A sheet-steel spool has to turn on a 25 mm shaft, and this hub connects the two at the inlet end. Datum: the outer face of the spool's sheet, which is 1.2 mm thick.

The sheet has a 40.4 mm centre hole and four M5 clearance holes at 25 mm radius. Screws come from inside the spool; they're M5 x 12, and their tips must stand out beyond the hub to drive a swivel that starts 5.8 mm from the datum. The hub may not touch that swivel.

The bearing is a sealed 6805: 25 x 37 x 7 mm, inner ring 28.8 mm outside, outer ring with its seals 29.2 mm inside. It lies from 3 mm inside the datum to 4 mm outside it. Its outer ring turns with the spool, and the hub must stop it from moving outward. Radial load is up to 500 N. Diesel may drip on it. 4,000 a year.

There are only 5.8 mm between sheet and swivel, so most of this hub is thin flange: 60 mm in diameter and 5 mm thick, which leaves 0.8 mm of air. A 40 mm spigot, 3 mm long, reaches back through the sheet to centre the spool and gives the bearing the rest of its seat.

The seat is 36.98 mm, a press fit, since the outer ring turns under a load that stands still. At its end a 1 mm shoulder with a 34 mm bore stops the outer ring and stays clear of the inner one.

The four M5 threads go right through. Of each 12 mm screw, 1.2 mm is in the sheet and 5 mm in the hub, so 5.8 mm stands out to drive the swivel. At 25 mm radius the threads leave 4 mm of metal to the bearing seat.

The hub is turned and parted from 11SMnPb30 bar, drilled and tapped in a jig, and zinc plated. Seat and spigot are concentric, and a lead-in helps the bearing enter.

CAD program (CadQuery, mm):

```python
"""Near hub."""

import cadquery as cq

HUB_D = 60
HUB_BOLT_R = 25
NEAR_HUB_L = 5
NEAR_HUB_BORE = 34
SPIGOT_D = 40
SPIGOT_L = 3
NEAR_BEARING = (25, 28.8, 29.2, 37, 7)
NEAR_SEAT_D = NEAR_BEARING[3] - 0.02


def turned(profile):
    """A solid of revolution about z from (diameter, z) corners."""
    return (
        cq.Workplane("XZ")
        .polyline([(d / 2, z) for d, z in profile])
        .close()
        .revolve(360, (0, 0), (0, 1))
    )


def hub_profile(length, bore):
    """A hub from its outer face, round the outside and the spigot, into the seat of a 6805 bearing, which is pressed in to the shoulder."""
    seat = NEAR_BEARING[4] - SPIGOT_L
    return [(HUB_D - 1, length), (HUB_D, length - 0.5), (HUB_D, 0.5), (HUB_D - 1, 0), (SPIGOT_D, 0), (SPIGOT_D, 0.5 - SPIGOT_L), (SPIGOT_D - 1, -SPIGOT_L),
            (NEAR_SEAT_D + 0.8, -SPIGOT_L), (NEAR_SEAT_D, 0.4 - SPIGOT_L), (NEAR_SEAT_D, seat), (bore, seat)]


result = (
    turned(hub_profile(NEAR_HUB_L, NEAR_HUB_BORE) + [(NEAR_HUB_BORE, NEAR_HUB_L)])
    .faces(">Z")
    .workplane(origin=(0, 0, 0))
    .polarArray(HUB_BOLT_R, 45, 360, 4)
    .hole(5)  # M5
)
```
